When the drone lands, its airbag pushes up on the belly with 1.6 kN, and this part spreads that force into a thin plastic skin and a cross frame that stands on it. Measured from the middle of the pack, with y aft, the pack's body is 160 x 180 mm and its flange 168 x 216 mm, lying flush in a skin opening of 169 x 217 mm; four M4 screws at x ±60, y ±100 go into bond-in nuts with barrels 5.3 mm across and 5.6 mm long. Two 10 mm sockets for launch pegs are wanted at x ±80, y -124, the flat inside the belly is 200 mm wide, and 20 are needed a year.

This is a flat ring with holes, so it is laser-cut from 6 mm plywood, light and easy to bond. Six millimetres also takes the whole 5.6 mm barrel of the nuts, in holes of 5.5 mm.

The opening is 161 x 181 mm. The flange then bears on 17.5 mm at each end and 3.5 mm at each side, about 7,100 mm² in all, so 1.6 kN presses with only 0.23 MPa. Outside, the frame is 196 mm wide, which stays on the belly's flat and leaves 13.5 mm beside the skin's opening for glue.

It reaches 140 mm forward but only 120 mm aft, because the peg sockets lie ahead of the pack. That leaves 11 mm of wood in front of them.

The part in build123d (millimetres):

```python
"""Airbag frame."""

from build123d import *

PLY = 6
ANCHOR_NUTS = {4: (5.3, 15), 5: (6.3, 17)}  # barrel, flange
OPENING_R = 12
AIRBAG = (160, 180, 26)
AIRBAG_SCREWS = [(x, y) for x in (-60, 60) for y in (-100, 100)]
AIRBAG_FRAME = (196, -140, 120)  # width, from, to
LAUNCH_SOCKETS, LAUNCH_SOCKET_D = [(-80, -124), (80, -124)], 10  # take the pegs of the launch cradle

width, front, rear = AIRBAG_FRAME
with BuildPart() as frame:
    with BuildSketch():
        with Locations((0, (front + rear) / 2)):
            RectangleRounded(width, rear - front, 4)
        RectangleRounded(AIRBAG[0] + 1, AIRBAG[1] + 1, OPENING_R, mode=Mode.SUBTRACT)
        with Locations(*AIRBAG_SCREWS):
            Circle(ANCHOR_NUTS[4][0] / 2 + 0.1, mode=Mode.SUBTRACT)
        with Locations(*LAUNCH_SOCKETS):
            Circle(LAUNCH_SOCKET_D / 2, mode=Mode.SUBTRACT)
    extrude(amount=PLY)

result = frame.part
```
